Inside a robot's balancer, a rod draws this disc against two nested compression springs. The rod is 40 mm thick and steps down to an M33 × 2 thread, 57 long; a nut 28.7 high and 50 across flats goes on behind. Forward of that step lie the springs. The outer one measures 236 outside with 25 mm wire, the inner one 174 with 19 mm wire. At full stroke they press with 20 and 12 kN, and each must stay centred. The disc travels in a rough cast bore of 246, which it must never touch: play, sag and casting tolerance can use up 3.5 mm a side. The rod is guided elsewhere. The space is dry and closed. Output is 1,500 balancers a year.

All 32 kN go from the springs through the disc to the nut, so it bends like a plate held at its middle. I make the disc 25 thick and let the springs' centring steps thicken it toward the rod, to 39. At the nut's edge the bending stress is then roughly 56 MPa: 2,230 N m over a circle of 50, 39 high. C45 turned from bar carries that easily.

The diameter is 230. That leaves 8 a side in the bore, more than twice what the tolerances can use, and still supports most of the outer spring's wire.

Two steps centre the springs. One is 184 across and 6 high, inside the outer spring's 186. The other is 134 across and 8 high, inside the inner spring's 136.

The hole is 33.5 for the thread and opens to 42 in front, so that the rod's step lands on the disc's own face. Disc and nut take 53.7 of the 57 mm of thread.

The model, in build123d:

```python
"""Piston."""

import math
from collections import namedtuple
from build123d import *

UP = (0, 0, 1)
RIGHT = (0, 1, 0)
REAR = (1, 0, 0)
PITCH = {4: 0.7, 5: 0.8, 6: 1, 8: 1.25, 10: 1.5, 12: 1.75, 16: 2, 20: 2.5, 24: 3, 33: 2}
KEYS = {15: (5, 5, 3), 17: (5, 5, 3), 20: (6, 6, 3.5), 24: (8, 7, 4), 32: (10, 8, 5), 40: (8, 7, 4), 44: (8, 7, 4), 60: (10, 6, 3.7)}  # by seat: width, height, depth in the shaft; this part has no keyway


def corners(width, height, centre=(0, 0)):
    return [(centre[0] + i * width / 2, centre[1] + j * height / 2) for i, j in ((-1, -1), (1, -1), (1, 1), (-1, 1))]


def oblong(u0, u1, v0, v1, radius=0):
    return [(u0, v0, radius), (u1, v0, radius), (u1, v1, radius), (u0, v1, radius)]


def facing(at, way):
    """The plane at a point that looks along way."""
    return Plane(origin=at, x_dir=RIGHT if abs(way[0]) > 1e-6 else REAR, z_dir=way)


def outline(points):
    """A face through points (u, v), or (u, v, radius) where the corner is round."""
    ends = []
    for before, here, after in zip([points[-1], *points], points, [*points[1:], points[0]]):
        tip, radius = Vector(*here[:2]), here[2] if len(here) > 2 else 0
        back, on = (Vector(*before[:2]) - tip).normalized(), (Vector(*after[:2]) - tip).normalized()
        half = math.radians(back.get_angle(on)) / 2
        leg = radius / math.tan(half)
        ends.append((tip + back * leg, tip + (back + on).normalized() * (radius / math.sin(half) - radius), tip + on * leg) if radius else (tip,))
    edges = []
    for corner, following in zip(ends, [*ends[1:], ends[0]]):
        if len(corner) == 3:
            edges.append(Edge.make_three_point_arc(*corner))
        if (following[0] - corner[-1]).length > 1e-6:
            edges.append(Edge.make_line(corner[-1], following[0]))
    return Face(Wire(edges))


def slab(points, plane, height, edge=0):
    """An outline extruded from a plane, its two rims rounded."""
    solid = Solid.extrude(plane * outline(points), plane.z_dir * height)
    rims = [e for e in solid.edges() if abs((e @ 0 - e @ 1).dot(plane.z_dir)) < 1e-6]
    return solid.fillet(edge, rims) if edge else solid


def slab_x(points, x0, x1, edge=0):
    return slab(points, Plane.YZ.offset(x0), x1 - x0, edge)


def slab_z(points, z0, z1, edge=0):
    return slab(points, Plane.XY.offset(z0), z1 - z0, edge)


def spun(profile, at=(0, 0, 0), way=UP):
    """A section of points (radius, height) revolved about way."""
    return facing(at, way) * Solid.revolve(Plane.XZ * outline(profile), 360, Axis.Z)


def rod(d, start, end, at=(0, 0, 0), way=UP, edge=0):
    return spun([(0, start), (d / 2, start, edge), (d / 2, end, edge), (0, end)], at, way)


def rod_z(d, z0, z1, spot=(0, 0), edge=0):
    return rod(d, z0, z1, (*spot, 0), UP, edge)


def ring(inner, outer, z0, z1):
    return spun(oblong(inner / 2, outer / 2, z0, z1))


FACE_CORNER, LEAD_IN, SLOT_PLAY = 32, 0.8, 0.5


def cutter(cut):
    """What a feature takes away, at the origin."""
    if cut.kind == "face":
        return slab_z([(*c, FACE_CORNER) for c in corners(*cut.size)], 0, cut.depth) if isinstance(cut.size, tuple) else rod_z(cut.size, 0, cut.depth)
    if cut.kind == "slot":
        return rod_z(cut.size, 0, cut.depth)
    if cut.kind == "pocket":
        return slab_z(cut.size, -cut.depth, 1)
    if cut.kind == "back":
        return ring(cut.core, cut.size, -cut.depth, 0)
    r, top = cut.size / 2, 1
    if cut.kind == "oblong":
        return slab_z(oblong(-r, r, -r - SLOT_PLAY, r + SLOT_PLAY, r), -cut.depth, top)
    if cut.kind == "step":
        return spun([(0, top), (r, top), (r, -cut.depth), (cut.core / 2 + LEAD_IN, -cut.depth), (cut.core / 2, -cut.depth - LEAD_IN), (0, -cut.depth - LEAD_IN)])
    if cut.kind == "spigot":
        return spun([(r - LEAD_IN - top, top), (r, -LEAD_IN), (r, -cut.depth), (cut.core / 2, -cut.depth), (cut.core / 2, top)])
    if cut.kind == "bore":
        return spun([(0, top), (r + LEAD_IN, top), (r + LEAD_IN, 0), (r, -LEAD_IN), (r, -cut.depth), (0, -cut.depth)])
    if cut.kind == "tap":
        minor, floor = r - PITCH[cut.size] / 2, -cut.depth - 2 * PITCH[cut.size]
        return spun([(0, top), (r, top), (r, -cut.depth), (minor, -cut.depth), (minor, floor), (0, floor)])
    return rod_z(cut.size, -cut.depth, top)


def machine(cuts):
    """Takes the features out of the part being built."""
    for kinds in (("face",), ("spigot",), ("bore",), ("step", "slot", "back"), ("sink", "pocket", "oblong"), ("drill", "ream", "tap")):
        tools = [facing(p, c.way) * tool for c in cuts if c.kind in kinds for tool in [cutter(c)] for p in c.points]
        if tools:
            add(tools, mode=Mode.SUBTRACT)


Turned = namedtuple("Turned", "start outside inside grooves keyways threads slots", defaults=((), (), (), (), ()))  # steps are (diameter, z where it ends), and a third size if a seal's lead-in cone takes so much of its start (+) or end (-)
EDGE_BREAK = 0.5


def contour(start, steps, outward):
    """The points (radius, z) along a row of diameters, with every proud corner broken."""
    points, heights = [], [start, *(step[1] for step in steps)]
    for k, (d, _, *cone) in enumerate(steps):
        for z, other, way in ((heights[k], k - 1, 1), (heights[k + 1], k + 1, -1)):
            proud = (d - steps[other][0]) * outward / 2 if 0 <= other < len(steps) else 9
            pair = [(d / 2 - outward * EDGE_BREAK, z), (d / 2, z + way * EDGE_BREAK)] if proud > 0.9 and d else [(d / 2, z)]
            points += [(d / 2, z + cone[0])] if cone and cone[0] * way > 0 else pair[::way]
    return points


def keyway_outline(seat, z0, z1):
    return oblong(-KEYS[seat][0] / 2, KEYS[seat][0] / 2, z0, z1, KEYS[seat][0] / 2)


ROD_D = 40
SPRING_SPIGOT = (134, 8)
SPRING_STEP = (184, 6)
PISTON_D = 230
ROD_THREAD = 33
PISTON = Turned(-25, [(PISTON_D, 0), SPRING_STEP, (SPRING_SPIGOT[0], SPRING_STEP[1] + SPRING_SPIGOT[1])], [(ROD_THREAD + 0.5, 0), (ROD_D + 2, SPRING_STEP[1] + SPRING_SPIGOT[1])])
shape = PISTON
cuts = ()

inside = contour(shape.start, shape.inside or [(0, shape.outside[-1][1])], -1)
with BuildPart() as piece:
    revolve(Plane.XZ * outline(contour(shape.start, shape.outside, 1) + inside[::-1]), Axis.Z)
    for d, z0, z1 in shape.grooves:
        add(ring(d, d + 12, z0, z1), mode=Mode.SUBTRACT)
    for d, z0, z1 in shape.slots:
        add(rod_z(d, z0, z1), mode=Mode.SUBTRACT)
    for seat, z0, z1 in shape.keyways:
        add(slab_x(keyway_outline(seat, z0, z1), seat / 2 - KEYS[seat][2], seat / 2 + 1), mode=Mode.SUBTRACT)
    machine(cuts)

result = piece.part
```
